Door frames and furniture must not catch the deck edge of a six-wheeled robot, so a guard rail runs along its left side. Measure from the floor under the middle axle, on the centreline: x rearward, y left, z up. M5 threaded inserts sit in the flat front wall, x −480, at y 35 and 110, z 242, and in the rear wall, x 488, at y 25 and 110, z 446. Tyres 336 mm in diameter with rounded shoulders fill y 203 to 321, on axles at x −381, 0 and 381, z 168; the front one can move 6 mm forward. The arm's left side plate fills y 148.5 to 168.5; when the arm leans fully back, the plate's rear edge runs from x 480.8, z 432.5 up to x 513.4, z 519. The rail must clear tyres and arm, and stay within the tyres' outer faces. A matching rail covers the right side, so neither may cross the centreline. It takes knocks outdoors but never lifts the robot. Thirty are needed a year.

One continuous rod does the job without welds. I choose solid 14 mm 6061-T6: the M5 screws pass straight through it in 5.5 mm holes, and a tube would crush under their heads.

From the front wall the rod runs outward to y 155, then rises toward y 260 and z 378, so that it passes the front tyre's rounded inner shoulder. The long run at z 378 leaves 378 − 7 − 336 = 35 mm above the tyres. Its outer face is at y 267, well inside the tyres' 321.

Behind x 176 the rod climbs and closes in to meet the rear wall at z 446. As drawn, its rear bend clears the leaning arm's side plate by only 0.1 mm, which no bent rod holds. Before it is made, its rear leg must move from x 495 to 498, on 3 mm spacers at the two rear screws; that leaves nearly 3 mm. The bends have centreline radii of 60 mm at the walls and 120 mm along the side, at least four times the rod's diameter. At 60 mm the outer skin still stretches by 7 / 60 = 12%, more than the 10% that T6 bar is sure to bear, so the rod is bent in temper T4 and aged to T6 afterwards. It ends 0.5 mm short of the centreline at the rear and 20 mm short at the front.

The part in OpenSCAD (millimetres):

```openscad
// Left rail. In this program y runs to the right, so the rail lies at negative y.

$fn = 96;

CLEAR_5 = 5.5;
NOSE_X = -480;
TAIL_X = 488;
RAIL_D = 14;
RAIL_BENDS = [60, 120, 120, 60];
RAIL_FRONT_X = NOSE_X - RAIL_D / 2;
RAIL_FRONT_Z = 242;
RAIL_REAR_Z = 446;
RAIL_KNEE_Y = 155;  // the leg that rises from here clears the front tyre even when that stands 6 mm forward
RAIL = [[RAIL_FRONT_X, 20, RAIL_FRONT_Z], [RAIL_FRONT_X, RAIL_KNEE_Y, RAIL_FRONT_Z], [RAIL_FRONT_X, 260, 378], [176, 260, 378],
        [TAIL_X + RAIL_D / 2, 206, RAIL_REAR_Z], [TAIL_X + RAIL_D / 2, 0.5, RAIL_REAR_Z]];
RAIL_SCREWS = [[NOSE_X, 35, RAIL_FRONT_Z], [NOSE_X, 110, RAIL_FRONT_Z], [TAIL_X, 25, RAIL_REAR_Z], [TAIL_X, 110, RAIL_REAR_Z]];
BEND_STEP = 1.5;  // degrees of bend per facet

function unit(v) = v / norm(v);

function rail_corners(side) = [for (p = RAIL) [p.x, side * p.y, p.z]];

// The stations [point, direction] along a bend of radius r at corner p.
function bend(before, p, after, r) =
    let (a = unit(p - before),
         b = unit(after - p),
         angle = acos(a * b),
         inward = unit(b - (a * b) * a),
         centre = p - a * r * tan(angle / 2) + inward * r,
         steps = ceil(angle / BEND_STEP))
    [for (k = [0 : steps])
        let (t = angle * k / steps)
        [centre + r * (sin(t) * a - cos(t) * inward), cos(t) * a + sin(t) * inward]];

// The stations along a line through the corners, with its inner corners rounded.
function fillet_polyline(corners, radii) =
    let (last = len(corners) - 1)
    concat(
        [[corners[0], unit(corners[1] - corners[0])]],
        [for (i = [1 : last - 1]) each bend(corners[i - 1], corners[i], corners[i + 1], radii[i - 1])],
        [[corners[last], unit(corners[last] - corners[last - 1])]]
    );

// A round bar along the stations; start_x is square to the first direction.
module sweep_circle(r, path, start_x) {
    n = $fn;
    count = len(path);
    xs = [for (i = 0, u = start_x;
               i < count;
               i = i + 1, u = i < count ? unit(u - (u * path[i][1]) * path[i][1]) : u) u];
    points = [for (i = [0 : count - 1])
        let (u = xs[i], v = cross(path[i][1], u))
        for (j = [0 : n - 1])
            path[i][0] + r * (cos(360 * j / n) * u + sin(360 * j / n) * v)];
    sides = [for (i = [0 : count - 2], j = [0 : n - 1])
        let (k = (j + 1) % n, a = i * n, b = a + n)
        each [[a + j, b + j, b + k], [a + j, b + k, a + k]]];
    polyhedron(
        points = points,
        faces = concat(
            [[for (j = [0 : n - 1]) j]],
            sides,
            [[for (j = [n - 1 : -1 : 0]) (count - 1) * n + j]]
        ),
        convexity = 6
    );
}

side = -1;

difference() {
    sweep_circle(RAIL_D / 2, fillet_polyline(rail_corners(side), RAIL_BENDS), [1, 0, 0]);

    for (p = RAIL_SCREWS)
        translate([p.x, side * p.y, p.z])
            rotate([0, sign(p.x) * 90, 0])
                translate([0, 0, -1])
                    cylinder(d = CLEAR_5, h = RAIL_D + 2);
}
```
